Joins a planetary reducer to the back of an electric cylinder and encloses the shaft coupling between them. Datum: the cylinder's rear face, distances rearward.
- Cylinder: 80 square, with a 57 bore to centre in, four M6 threads 12 deep on 66 x 34, and a 4 mm dowel 34.5 above the axis that stands 5 proud.
- Reducer: its 92 square flange seats at 17. It has a 59.96 pilot, 2.5 long, and four 6.6 holes on a 102 circle, with screws put in from the reducer's side.
- Coupling: 44 across, turning, ending at 16. The clamp screw of its rear hub lies at 9, 15.5 to the left of the axis seen from behind, and is checked from below once all is bolted up. Keep dust out afterwards.

It holds 14 N m of drive torque and about 5 kg of reducer and motor, centred some 130 behind the datum. 450 a year.

The loads are small: 14 N m of torque, and 5 kg at 130 mm, about 6 N m of bending. Access and alignment shape this piece, so 6061 plate, milled and anodised, is enough.

It is 17 thick and 92 square, flush with the reducer's flange. A 56.96 pilot, 2.5 long, centres it in the cylinder, and a 60 recess, 3 deep, takes the reducer's pilot. Between them a 50 bore clears the coupling by 3 mm all round.

Four M6 screws go forward into the cylinder, with heads sunk 11 so that the reducer covers them. The reducer's screws use M6 threads cut right through, outside that pattern. The dowel only sets the angle, so its hole is 4.2 and doesn't fight the pilot.

From below, a hole leads to the hub's screw, 9 mm for the first 14 mm and 6 mm from there on. Its outer 11 mm are tapped M10 x 1 for a plug, which leaves 3 mm of metal to the rear face. At 9 mm all the way, it would pass only 0.5 mm under the floor of the 60 recess, and the bore's chamfer would thin that skin to a feather edge, which can tear and drop burrs into the coupling. At 6 mm it leaves 2 mm under the recess, 1.5 at the chamfer, and still passes the screw's 4 mm key, which is 4.6 across its corners.

CAD program (build123d, mm):

```python
"""Coupling housing."""

import math
from build123d import *

LEAD_IN = 0.5  # chamfer on bores, spigots and shaft ends
SLIP = 0.04  # play of pilots and hubs
CLEARANCE = {3: 3.4, 5: 5.5, 6: 6.6, 8: 9}  # ISO 273 medium
COUNTERBORE = {3: 6, 5: 9.5, 6: 11, 8: 14}
DOWEL_ROOM_D, DOWEL_ROOM_DEPTH = 4.2, 6  # the pilot centres and the dowel only clocks, so its free end has play
BARREL_LENGTH = 268
REAR_PLATE_T = 18
COUPLING_ROOM_D = 57
SPACER_AT, SCREW_SPACER_T = 241, 9
HUB_LENGTH = 18
JAW_GAP = 16
COUPLING_AT = SPACER_AT + SCREW_SPACER_T
COUPLING_END_AT = COUPLING_AT + 2 * HUB_LENGTH + JAW_GAP
HUB_SCREW_X = -15.5
HUB_SCREW_Z = 7
FRAME_W, FRAME_CORNER_D = 92, 119
HOUSING_AT, HOUSING_T = BARREL_LENGTH + REAR_PLATE_T, 17
HOUSING_BORE, PILOT_LENGTH, PILOT_ROOM = 50, 2.5, 3
HOUSING_SCREWS = (66, 34)
HOUSING_SINK = 11
HOUSING_DOWEL = (0, 34.5)
ACCESS_THREAD = 10
ACCESS_D = 9
ACCESS_DEPTH = 11
ACCESS_DRILL_DEPTH = 14  # the tap's lead runs out here, short of the recess for the reducer's pilot
KEY_PASSAGE_D = 6  # passes the hub screw's 4 mm key, and leaves 2 under that recess
GEARBOX_CIRCLE = 102
GEARBOX_PILOT_D = 60


def grid(across, high):
    return [(i * across / 2, j * high / 2) for i, j in ((1, 1), (-1, 1), (-1, -1), (1, -1))]


def polar(radius, angle):
    return (radius * math.cos(math.radians(angle)), radius * math.sin(math.radians(angle)))


def circle_of(diameter, count=4, first=45):
    return [polar(diameter / 2, first + k * 360 / count) for k in range(count)]


def stepped(lands, start, chamfer, side):
    """The (diameter, z) corners of a row of lands (diameter, where it ends[, its own chamfer]), with each proud edge chamfered."""
    corners = []
    for k, (d, end, *own) in enumerate(lands):
        size = own[0] if own else chamfer
        rises = [side * (d - lands[n][0]) / 2 if 0 <= n < len(lands) else size for n in (k - 1, k + 1)]
        first, last = (min(max(rise, 0), size) for rise in rises)
        for corner in ((d - 2 * side * first, start), (d, start + first), (d, end - last), (d - 2 * side * last, end)):
            if not corners or math.dist(corner, corners[-1]) > 1e-6:
                corners.append(corner)
        start = end
    return corners


def shaft(*lands, start=0, chamfer=LEAD_IN):
    return stepped(lands, start, chamfer, 1)


def bore(*lands, start=0, chamfer=LEAD_IN):
    return stepped(lands, start, chamfer, -1)


HOUSING_HOLES = grid(*HOUSING_SCREWS)
GEARBOX_HOLES = circle_of(GEARBOX_CIRCLE)
ACCESS_Z = COUPLING_END_AT - HUB_SCREW_Z - HOUSING_AT
HOUSING_OUTSIDE = shaft((COUPLING_ROOM_D - SLIP, 0), (FRAME_CORNER_D, HOUSING_T), start=-PILOT_LENGTH)
HOUSING_INSIDE = bore((HOUSING_BORE, HOUSING_T - PILOT_ROOM), (GEARBOX_PILOT_D, HOUSING_T), start=-PILOT_LENGTH)


def half_section(outside, inside=None):
    """What lies between two turned contours, ready to revolve about z."""
    inside = inside or [(0, outside[0][1]), (0, outside[-1][1])]
    with BuildSketch(Plane.XZ) as section:
        Polygon(*[(d / 2, z) for d, z in outside + inside[::-1]], align=None)
    return section.sketch


def discs(places, diameter, plane=Plane.XY):
    with BuildSketch(plane) as sketch:
        with Locations(*places):
            Circle(diameter / 2)
    return sketch.sketch


def above(x, y, z):
    """A plane that faces up; its own y runs along the axis."""
    return Plane((x, y, z), x_dir=(1, 0, 0), z_dir=(0, 1, 0))


def frame_flats(front, back):
    """What is milled off the four sides of a turned blank to square it, with both edges chamfered; each is extruded along its own side."""
    flat, far = FRAME_W / 2, FRAME_W
    with BuildSketch(Plane.YZ) as cut:
        Polygon((flat - LEAD_IN, front), (far, front), (far, back), (flat - LEAD_IN, back), (flat, back - LEAD_IN), (flat, front + LEAD_IN), align=None)
    return [cut.sketch.face().rotate(Axis.Z, angle) for angle in (0, 90, 180, 270)]


with BuildPart() as housing:
    revolve(half_section(HOUSING_OUTSIDE, HOUSING_INSIDE), Axis.Z)
    for flat in frame_flats(0, HOUSING_T):
        extrude(flat, FRAME_W, both=True, mode=Mode.SUBTRACT)
    with Locations(*[(x, y, HOUSING_T) for x, y in HOUSING_HOLES]):
        CounterBoreHole(CLEARANCE[6] / 2, COUNTERBORE[6] / 2, HOUSING_SINK)
    extrude(discs(GEARBOX_HOLES, 6), HOUSING_T, mode=Mode.SUBTRACT)
    extrude(discs([HOUSING_DOWEL], DOWEL_ROOM_D), DOWEL_ROOM_DEPTH, mode=Mode.SUBTRACT)
    underside = above(HUB_SCREW_X, -FRAME_W / 2, ACCESS_Z)
    extrude(discs([(0, 0)], KEY_PASSAGE_D, underside), FRAME_W / 2, mode=Mode.SUBTRACT)
    extrude(discs([(0, 0)], ACCESS_D, underside), ACCESS_DRILL_DEPTH, mode=Mode.SUBTRACT)
    extrude(discs([(0, 0)], ACCESS_THREAD, underside), ACCESS_DEPTH, mode=Mode.SUBTRACT)

result = housing.part
```
